- Carries a levelled sky radiometer out to the side of a tracker's head.
- Datum: the line through the inner pair of fixing screws; distances run outward.
- It lies on a folded bracket, 106 mm wide, that ends at 27 mm. Three M4 screws hold it: two at 0 mm, ±41 mm from the centreline, and one at 13 mm on the centreline.
- Inboard, the bracket turns upward at −22 mm, with an inside bend radius of 3.2 mm.
- Two upright posts with M6 studs stand at 127 mm, ±36 mm from the centreline, with nuts above and below.
- The radiometer and its stand weigh about 0.8 kg, centred at 134 mm.
- It must not sag by more than 0.2°, and must survive a 50 N push down by hand.
- Rain and frost, with bare edges at hand height. 300 a year.

This is a cantilever, so I start with its bending. From the bracket's edge to the load is 107 mm, and 8 N there gives 860 N mm. A stainless plate 106 mm wide and 2.5 mm thick sees only 8 MPa and slopes by about 0.1° at the posts. A 50 N push raises the stress to about 56 MPa, far from yield.

Stainless 304 needs no paint, so the nuts and studs can clamp straight on it without breaking a coating. It is laser-cut flat, deburred and passivated, with no bends to set.

The plate matches the bracket's width and is 164 mm long. Its inner edge stops at −18 mm, which clears the start of the bracket's bend radius by 0.8 mm, so it lies flat. Its outer edge runs 19 mm past the posts.

The corners have a 9 mm radius because hands reach past them. For the same hands, the whole outline has a 0.3 mm edge break, top and bottom, made before the plate is passivated. Laser cutting leaves the edges square on both faces, and deburring takes off the burr but sets no size of break.

The model, in FreeCAD:

```python
"""Side plate.

The underside lies on z = 0. The datum, the line through the inner pair of screws, is y = -85;
outward is -y, and the centreline is x = 8.
"""

import FreeCAD as App
import Part
from FreeCAD import Vector

CLEAR = {2: 2.4, 3: 3.4, 4: 4.5, 5: 5.5, 6: 6.6}
SIDE_X = 8
SIDE_W = 106
SIDE_PLATE_Y = (-231, -67)
SIDE_T = 2.5
SIDE_R = 9
EDGE_BREAK = 0.3    # on the outline, which hands meet
SIDE_SCREWS = ((SIDE_X - 41, -85), (SIDE_X + 41, -85), (SIDE_X, -98))
POST_Y = -212
POST_SPAN = 72
POSTS = ((SIDE_X - POST_SPAN / 2, POST_Y), (SIDE_X + POST_SPAN / 2, POST_Y))

plate = Part.makeBox(SIDE_W, SIDE_PLATE_Y[1] - SIDE_PLATE_Y[0], SIDE_T,
                     Vector(SIDE_X - SIDE_W / 2, SIDE_PLATE_Y[0], 0))
corners = [e for e in plate.Edges if abs(e.CenterOfMass.z - SIDE_T / 2) < 0.01]
plate = plate.makeFillet(SIDE_R, corners)

# the outline only, on both faces; the holes stay as cut
outline = [e for e in plate.Edges if abs(e.CenterOfMass.z - SIDE_T / 2) > SIDE_T / 4]
plate = plate.makeChamfer(EDGE_BREAK, outline)

holes = [Part.makeCylinder(CLEAR[4] / 2, SIDE_T + 2, Vector(x, y, -1)) for x, y in SIDE_SCREWS]
holes += [Part.makeCylinder(CLEAR[6] / 2, SIDE_T + 2, Vector(x, y, -1)) for x, y in POSTS]
plate = plate.cut(holes)

result = plate
Part.show(result)
```
